A servo tilts a drone's camera through 90° by a pair of small gears. This is the driven wheel, on the camera housing's pivot pin.

- Driving pinion: nylon, 26 teeth, module 0.5, 20° pressure angle, 2.8 mm wide. Centre distance 14.0 mm.
- The pin ends in a hexagon 4.0 mm across flats and 3.1 mm long, split lengthwise between the housing's two halves. The wheel must turn with it without play and keep the halves together.
- Axial room from the pin's shoulder to the hull's ribs: 3.2 mm.
- The servo stalls at 15 mN m.
- Runs dry, in outdoor air at 5 to 35 °C, with some dust.
- Quiet and light; 100,000 a year.

The centre distance settles the teeth: 14.0 mm at module 0.5 makes 56 in all, so the wheel has 30. I mould it in acetal, which runs well against nylon without grease.

At stall the pinion pushes with 15 mN m ÷ 6.5 mm = 2.3 N. On a face 2.8 mm wide that is about 5 MPa at the tooth's root, which acetal carries easily. Each tooth is 0.08 mm thinner than nominal, to leave backlash for moulding scatter.

The hexagonal bore is 3.91 mm across flats, so it presses onto the pin with 0.09 mm of interference. That removes the play and clamps the two halves of the pin.

Both faces are recessed by 0.7 mm between hub and rim. This leaves a web of 1.4 mm, close to the rim's 1.3 mm, so the wheel cools evenly and stays round. The full width of 2.8 mm leaves 0.4 mm of the axial room free.

CAD program (build123d, mm):

```python
"""Tilt wheel."""

import math
from build123d import *

PIN_HEX = 4.0
MODULE = 0.5
WHEEL_TEETH = 30
GEAR_W = 2.8
BACKLASH = 0.08
CUT = Mode.SUBTRACT


def polar(r, degrees):
    return r * math.cos(math.radians(degrees)), r * math.sin(math.radians(degrees))


def gear_face(teeth):
    """Involute teeth of 20 degrees; a tooth points along +x."""
    pitch, angle = MODULE * teeth / 2, math.radians(20)
    base, root, tip = pitch * math.cos(angle), pitch - 1.25 * MODULE, pitch + MODULE
    involute = lambda r: math.tan(a := math.acos(min(base / r, 1))) - a
    half = lambda r: math.degrees((math.pi * MODULE / 2 - BACKLASH) / (2 * pitch) + involute(pitch) - involute(r))
    edges = []
    for k in range(teeth):
        at = lambda r, s, turn=360 * k / teeth: polar(r, turn + s * half(r))
        following = polar(root, 360 * (k + 1) / teeth - half(root))
        edges += [Edge.make_three_point_arc(at(root, -1), at(pitch, -1), at(tip, -1)), Edge.make_line(at(tip, -1), at(tip, 1)),
                  Edge.make_three_point_arc(at(tip, 1), at(pitch, 1), at(root, 1)), Edge.make_line(at(root, 1), following)]
    return Face(Wire(edges))


def gear_web(teeth, hub):
    extrude(gear_face(teeth), GEAR_W, dir=(0, 0, 1))
    with BuildSketch(Plane.XY, Plane.XY.offset(GEAR_W)) as web:
        Circle(MODULE * teeth / 2 - 1.9)
        Circle(hub / 2, mode=CUT)
    extrude(web.sketch, 0.7, both=True, mode=CUT)


with BuildPart() as wheel:
    gear_web(WHEEL_TEETH, 7.2)
    with BuildSketch():
        RegularPolygon(PIN_HEX / 2 - 0.045, 6, major_radius=False, rotation=30)
    extrude(amount=GEAR_W, mode=CUT)

result = wheel.part
```
